Two rubber tracks carry a stair climber, and each is a toothed belt driven from one cross shaft. This part turns the belt.

- Belt: HTD 8M, 36 mm wide, with a guide ridge in the middle of its toothed side. The ridge is 7 mm wide and reaches in to 16.8 mm from the shaft's axis.
- One turn of the shaft must move the belt 160 mm.
- Shaft: 15 mm f7, with a 5 × 5 × 28 mm round-ended key that stands 1.9 mm out of it.
- Along the shaft there are 36.4 mm between a circlip and a shim. The rail's walls are only 38 mm apart.

With both belts pulling alike, each pulley takes up to 56 N m, when the brake drops on the move. Grit from the steps gets in. We need 1,200 a year.

160 mm a turn at 8 mm pitch is 20 teeth. Toothed aluminium bar is sold in that size, so at 1,200 a year I saw it to length and cut no teeth. It is 49.5 mm across and 36 mm wide, which leaves 0.4 mm of end play.

The rail leaves no width for flanges, so the belt's ridge does the guiding. It runs in a turned groove 9 mm wide, with 1 mm free on each side. The floor of the groove is at radius 16.2, 0.6 mm under the ridge, so the teeth carry the belt.

The bore is 15 H7 with a broached keyway. At 56 N m the key pushes with 7.5 kN on about 23 × 1.9 mm, or 172 MPa, which 6061-T6 bears. Between keyway and groove at least 6 mm of metal remain. The teeth are left bare, so their wear in grit is to be tested.

The model, in FreeCAD:

```python
"""Drive pulley."""

from math import pi
import FreeCAD as App
import Part
from FreeCAD import Vector

EDGE = 0.4
BELT_PITCH = 8
BELT_W = 36
PULLEY_TEETH = 20
PITCH_R = BELT_PITCH * PULLEY_TEETH / (2 * pi)
PULLEY_R = PITCH_R - 0.69
TOOTH_H = 3.2
RIDGE_W, RIDGE_R = 7, 16.8  # the belt's guide ridge
GUIDE_W, GUIDE_R = RIDGE_W + 2, RIDGE_R - 0.6  # the pulley's groove for it: width, and radius of its floor
SHAFT_D = 15
KEY_W = 5


def grooved(r):
    """The pulley's rim, with the groove for the belt's ridge."""
    rim = Part.makeCylinder(r, BELT_W, Vector(0, 0, -BELT_W / 2))
    base = Vector(0, 0, -GUIDE_W / 2)
    groove = Part.makeCylinder(1.5 * r, GUIDE_W, base).cut(Part.makeCylinder(GUIDE_R, GUIDE_W, base))
    return rim.cut(groove)


def tooth_gap():
    r = 5.3 / 2
    outer = PULLEY_R + 0.5
    inner = outer - (TOOTH_H + 0.8)
    x, z = inner + r, -BELT_W / 2
    a, b = Vector(x, r, z), Vector(x, -r, z)
    c, d = Vector(outer, -r, z), Vector(outer, r, z)
    wire = Part.Wire([
        Part.Arc(a, Vector(inner, 0, z), b).toShape(),
        Part.LineSegment(b, c).toShape(),
        Part.LineSegment(c, d).toShape(),
        Part.LineSegment(d, a).toShape(),
    ])
    return Part.Face(wire).extrude(Vector(0, 0, BELT_W))


def keyway_depth(bore, key):
    """From the axis to the roof of a hub's keyway, to DIN 6885."""
    return bore / 2 + {4: 1.8, 5: 2.3}[key]


def keyway(bore, key, start, end):
    return Part.makeBox(keyway_depth(bore, key), key, end - start, Vector(0, -key / 2, start))


HUB_BORE = SHAFT_D  # H7


def hub_bore():
    """The bore, with lead-ins at both ends."""
    r, z = HUB_BORE / 2, BELT_W / 2
    points = [(0, -z), (r + EDGE, -z), (r, -z + EDGE), (r, z - EDGE), (r + EDGE, z), (0, z), (0, -z)]
    profile = Part.makePolygon([Vector(x, 0, h) for x, h in points])
    return Part.Face(profile).revolve(Vector(0, 0, 0), Vector(0, 0, 1), 360)


gap = tooth_gap()
gaps = [gap.rotated(Vector(0, 0, 0), Vector(0, 0, 1), i * 360 / PULLEY_TEETH) for i in range(PULLEY_TEETH)]

part = grooved(PULLEY_R).cut(gaps)
part = part.cut(hub_bore())
part = part.cut(keyway(SHAFT_D, KEY_W, -BELT_W / 2, BELT_W / 2))

result = part
Part.show(result)
```
